- Closes the drum of a desktop model arm from above, carries the arm's foot and has the circuit board hanging under it. Ten a year, indoors.
- Datum: centre of the top face, z up.
- Drum: Ø176 outside, Ø171 bore, edge at z = -7.5. Four M3 x 10 screws come up through 5 mm lugs whose tops lie at z = -9.5, on a Ø154 circle, the first at 25°.
- Foot: sits on z = 0 with four M4 bolts on a 106 mm square, which reach 5.2 below the face. Its Ø52 hub dips 2 mm, with a Ø49 encoder holder hanging below it.
- Board: four standoffs with M3 x 6 studs at 80 x 50 mm, centred at y = 2, start at z = -7.5.
- Leads: five, with plugs 11.8 x 4.5 mm, come down at y = -39 and need a tie point.
- Load: 10.5 N m of tipping through the foot.

Tipping pulls two foot bolts with 10.5 / 0.106 / 2 = 50 N each, so the lid must be stiff between those bolts and its rim. I print it in resin as a 2.5 mm skin with ribs 2.4 mm wide, down to z = -7.5. Four ribs run from rim to rim, interrupted at the centre and at the lead hole.

Every screw gets a boss with a bonded brass insert: M4 from above for the foot, M3 from below for drum and standoffs. The bosses for the drum's screws reach z = -9.5, where they meet the lugs.

The centre is open at Ø52.5. That guides the foot's hub and lets the encoder holder pass from above. A Ø16 hole passes the plugs, whose diagonal is 12.6 mm. A Ø2.5 eye in the rib beside it takes the lacing.

The Ø170.5 spigot centres the lid in the drum, and the Ø186 edge stands 5 mm over the drum's wall.

The model, in CadQuery:

```python
"""Lid."""

import cadquery as cq

BOND = 0.2
PILOT = 0.5  # play of a printed spigot
LEAD_IN = 0.3
CLEAR = {2: 2.4, 2.5: 2.9, 3: 3.4, 4: 4.5}  # clearance holes, by thread
INSERT_LENGTH = {2: 3, 2.5: 4, 3: 5, 4: 6}  # knurled brass inserts, bonded into the resin
DRUM_D = 176
DRUM_WALL = 2.5
LID_D, LID_T, LID_SKIN, LID_SPIGOT = 186, 7.5, 2.5, 2
LID_BOLT_CIRCLE = 154
LID_BOLT_TURN = 25
LEAD_HOLE_Y, LEAD_HOLE_D, LACING_EYE_D = -39, 16, 2.5  # through the lid
BOARD_Y = 2
BOARD_HOLES = (80, 50)
FOOT_BOLT = 53
A1_HUB_D = 52


def underside(y, z):
    """A workplane that faces down; its y runs towards -Y."""
    return cq.Workplane(cq.Plane(origin=(0, y, z), xDir=(1, 0, 0), normal=(0, 0, -1)))


LID_BOLTS = underside(0, -LID_T - LID_SPIGOT).polarArray(LID_BOLT_CIRCLE / 2, -LID_BOLT_TURN, 360, 4)
FOOT_BOLTS = cq.Workplane("XY").rarray(2 * FOOT_BOLT, 2 * FOOT_BOLT, 2, 2)
STANDOFFS = underside(BOARD_Y, -LID_T).rarray(BOARD_HOLES[0], BOARD_HOLES[1], 2, 2)


def spin(profile):
    """Revolves (radius, z) corners about z."""
    return cq.Workplane("XZ").polyline(profile).close().revolve(360, (0, 0, 0), (0, 1, 0))


def insert_seats(places, thread, room=2.0):
    """A bonded insert's seat, with room below it for the screw's tip."""
    r, tip, depth = (thread + 1 + BOND) / 2, CLEAR[thread] / 2, INSERT_LENGTH[thread]
    tool = spin([(0, -depth - room), (tip, -depth - room), (tip, -depth), (r, -depth), (r, -LEAD_IN), (r + LEAD_IN, 0), (0, 0)]).val()
    return places.eachpoint(lambda loc: tool.moved(loc), True)


r, spigot = LID_D / 2, (DRUM_D - PILOT) / 2 - DRUM_WALL
lid = spin([(0, 0), (r - 0.7, 0), (r, -0.7), (r, -LID_T), (spigot, -LID_T), (spigot, 0.5 - LID_T - LID_SPIGOT), (spigot - 0.5, -LID_T - LID_SPIGOT),
            (spigot - 2.5, -LID_T - LID_SPIGOT), (spigot - 2.5, -LID_SKIN), (0, -LID_SKIN)])

# ribs and bosses
rib = cq.Workplane("XY", origin=(0, 0, -LID_T)).rect(2 * (spigot - 1), 2.4).extrude(LID_T - 1)
for k in range(4):
    lid = lid.union(rib.rotate((0, 0, 0), (0, 0, 1), 45 * k))
lid = (
    lid.union(cq.Workplane("XY", origin=(0, 0, -LID_T)).circle(A1_HUB_D / 2 + 3).extrude(LID_T - 1))
    .union(FOOT_BOLTS.circle(11 / 2).extrude(-LID_T - 1))
    .union(LID_BOLTS.circle(9 / 2).extrude(1 - LID_T - LID_SPIGOT))
    .union(STANDOFFS.circle(9 / 2).extrude(1 - LID_T))
)

# hub seat and lead hole, each with a lead-in
lid = (
    lid.faces(">Z").workplane(origin=(0, 0, 0))
    .pushPoints([(0, 0)])
    .cskHole(A1_HUB_D + PILOT, A1_HUB_D + PILOT + 2 * LEAD_IN, 90)
    .pushPoints([(0, LEAD_HOLE_Y)])
    .cskHole(LEAD_HOLE_D, LEAD_HOLE_D + 2 * LEAD_IN, 90)
)

lacing_eye = (
    cq.Workplane("YZ")
    .center(LEAD_HOLE_Y - LEAD_HOLE_D / 2 - 4, -LID_SKIN - 2)
    .circle(LACING_EYE_D / 2)
    .extrude(2, both=True)
)
lid = (
    lid.cut(lacing_eye)
    .cut(insert_seats(FOOT_BOLTS, 4, 3))
    .cut(insert_seats(LID_BOLTS, 3))
    .cut(insert_seats(STANDOFFS, 3, 1.5))
)

result = lid
```
